At the top of each finger a soft tip is set to its angle by hand and must then stay put. You are designing the hinge piece between finger and tip.

The finger is an aluminium channel, 18 mm wide and 16 mm deep outside, with 1 mm walls and one open side. It ends 8 mm below the hinge axis. Both side walls have holes for 2.2 mm tapping screws, 16 mm below the axis. There is free length inside the channel for 35 mm. The tip has a lug 6 mm thick, with an eye of 6.5 mm radius and a 3.2 mm hole. Flats on the lug, 6.5 mm from the axis, should meet a level face and so end the swing, 37.5° in all. The hinge screw is M3 × 20 with a lock nut and two 0.5 mm washers.

With the tip swung right up, 10 N on it turns the hinge with 0.26 N m. Ten a year, used indoors.

Friction has to hold 0.26 N m. A fork squeezes the lug on two faces at a mean radius near 4.5 mm, so with a friction of 0.2 the screw must pull 0.26/(2 × 0.2 × 0.0045) = 144 N. An M3 does that easily, provided the fork can flex shut. PA12 can, and powder printing makes fork and plug in one go.

The slot is 6 mm, the lug's own thickness, and the fork is 15 mm wide, which leaves two 4.5 mm cheeks. With washers and nut that uses the M3 × 20 exactly. The slot's floor lies 6.5 mm below the axis and is the level face that the lug's flats strike at both ends.

Below it a shoulder of 18 × 16 mm sits on the channel's end and takes the push. A plug 14 mm long, 0.1 mm clear of each wall, goes inside, with chamfered edges to start it. Its 1.7 mm cross hole is the pilot for the tapping screws from both sides.

The model, in build123d:

```python
"""Knuckle."""

from build123d import *

PILOT_22 = 1.7
BEAM_W, BEAM_D, BEAM_T, BEAM_ENDS = 18, 16, 1, (17, 281)
KNUCKLE_SCREW = 273
TIP_AT = 289
KNUCKLE_R, KNUCKLE_W, KNUCKLE_PLUG, LUG_T = 6.5, 15, 14, 6


def span(x, y, z):
    """A block between the given limits."""
    return Pos(x[0], y[0], z[0]) * Solid.make_box(x[1] - x[0], y[1] - y[0], z[1] - z[0])


def both(size):
    return -size / 2, size / 2


PLUG_X, PLUG_Y = (0.1 - BEAM_D / 2, BEAM_D / 2 - BEAM_T - 0.1), both(BEAM_W - 2 * BEAM_T - 0.2)

seat = BEAM_ENDS[1] - TIP_AT
with BuildPart() as knuckle:
    add(span(PLUG_X, PLUG_Y, (seat - KNUCKLE_PLUG, seat)))
    chamfer(knuckle.edges().group_by(Axis.Z)[0], 0.5)
    add(span(both(BEAM_D), both(BEAM_W), (seat, -KNUCKLE_R)))
    with BuildSketch(Plane.XZ):
        Circle(KNUCKLE_R)
        Rectangle(2 * KNUCKLE_R, KNUCKLE_R, align=(Align.CENTER, Align.MAX))
    extrude(amount=KNUCKLE_W / 2, both=True)
    add(span(both(BEAM_D), both(LUG_T), (-KNUCKLE_R, KNUCKLE_R)), mode=Mode.SUBTRACT)
    with BuildSketch(Plane.XZ):
        Circle(3.2 / 2)
        with Locations((0, KNUCKLE_SCREW - TIP_AT)):
            Circle(PILOT_22 / 2)
    extrude(amount=BEAM_W, both=True, mode=Mode.SUBTRACT)

result = knuckle.part
```
